Under one corner of a tracked pool robot, grit and small stones could get in between the chassis and a roller's toothed ring. A small guard must close that corner from below. Origin in the robot's middle, Z up, mm.
- Chassis skirt: outer faces at x = 92.3 and y = 148.3, corner R11.3, lower edge at z = 10.
- Fixing: a chassis boss, 6.6 across, for a 2.9 mm screw, ends at z = 13 at (98, 143). The screw's head is 5.5 across and 2.4 high.
- Roller axis at x = 142, z = 35: teeth to radius 29 at y = 153.5 to 161.5, a flange of radius 31 at y = 151 to 153.5, and soft foam to radius 44 up to y = 139, which may be brushed lightly.
- The track's inner edge runs at y = 165.
- Stay above z = 5, since the robot crosses drain covers and may scrape.
- Wet, chlorinated; 40,000 a year of this hand.

One screw has to hold the guard and keep it from turning. The plate is therefore L-shaped and hugs both faces of the skirt's corner with a gap of 0.3 mm, so the skirt takes any twist.

It is 3 mm thick, from z = 8 to 11. It reaches out to x = 121.5, where its edge stays 2.6 mm from the ring's teeth and just over 0.5 mm from the flange beside them, and to y = 162.5, which leaves 2.5 mm to the track.

A 10.5 mm boss rises to z = 13 to meet the chassis. The screw's head sits in a well 2.6 mm deep, so it does not scrape on a drain cover.

Acetal is tough and slides over what it touches. The part is nearly flat and is injection moulded between two plates, with no slides. Only two slots, 1.8 mm wide, pierce the plate. Right under the ring's teeth it is closed: an opening of 8 x 6 mm at (116, 157.5) would let in stones of up to 6 mm, more than twice the 2.6 mm that the plate's edge leaves to the teeth, and the guard would fail at its main task there. The edge runs straight on at x = 121.5 toward the foam, as far as y = 140. If it stopped at x = 115 there, it would be 8 mm short of the ring's collar, which has a radius of 28 between foam and flange, and stones of up to 8 mm would get in and reach the teeth over the plate. At x = 121.5 it leaves 3.6 mm to the collar, 1 mm more than to the teeth. It goes no further out, since at x = 122 only 0.2 mm would be left to the flange.

The model, in FreeCAD:

```python
"""Corner clip."""

import math

import FreeCAD as App
import Part
from FreeCAD import Vector

GAP = 0.3
CLEAR = {2.9: 3.2, 3.5: 3.9, 4.2: 4.6}
HEAD_ROOM = {2.9: 7.5, 3.5: 8.2, 4.2: 9.4}
TUB_X = 92.3
TUB_Y = 148.3
TUB_R = 11.3
CLIP_Z, CLIP_THICK, CLIP_SCREW, CLIP_TOP_Z = 8, 3, (98, 143), 13
CLIP = [(82, 162.5), (121.5, 162.5), (121.5, 140), (106, 140), (102, 134), (82, 134)]
Z = Vector(0, 0, 1)


def pin(at, way, d, length, draft=0):
    """A round boss or hole from a point; with draft it narrows along its way."""
    if not draft:
        return Part.makeCylinder(d / 2, length, Vector(*at), way)
    return Part.makeCone(d / 2, d / 2 - length * math.tan(math.radians(draft)), length, Vector(*at), way)


def upright_edges(shape):
    return [e for e in shape.Edges if abs(e.tangentAt(e.FirstParameter).z) > 0.99]


def pad(at, size, r, z0, z1):
    """A block with round corners and the given size."""
    corner = Vector(at[0] - size[0] / 2, at[1] - size[1] / 2, z0)
    block = Part.makeBox(size[0], size[1], z1 - z0, corner)
    return block.makeFillet(r, upright_edges(block)) if r else block


def make_clip():
    points = [Vector(x, y, CLIP_Z) for x, y in CLIP[::-1]]
    clip = Part.Face(Part.makePolygon(points + points[:1])).extrude(Z * CLIP_THICK)
    clip = clip.makeFillet(1.5, [e for e in upright_edges(clip) if e.CenterOfMass.x > 100])
    clip = clip.fuse(pin((*CLIP_SCREW, CLIP_Z + 1), Z, 10.5, CLIP_TOP_Z - CLIP_Z - 1, 1)).removeSplitter()
    clip = clip.cut(pad((0, 0), (2 * (TUB_X + GAP), 2 * (TUB_Y + GAP)), TUB_R + GAP, 0, 20))
    clip = clip.cut(pin((*CLIP_SCREW, CLIP_Z), Z, HEAD_ROOM[2.9], 2.6, 3))
    clip = clip.cut(pin((*CLIP_SCREW, CLIP_Z), Z, CLEAR[2.9], 8))
    for at, size in (((106, 151.5), (1.8, 10)), ((96.5, 159.7), (10, 1.8))):
        clip = clip.cut(pad(at, size, 0, CLIP_Z, CLIP_Z + CLIP_THICK))
    return clip.removeSplitter()


result = make_clip()
Part.show(result)
```
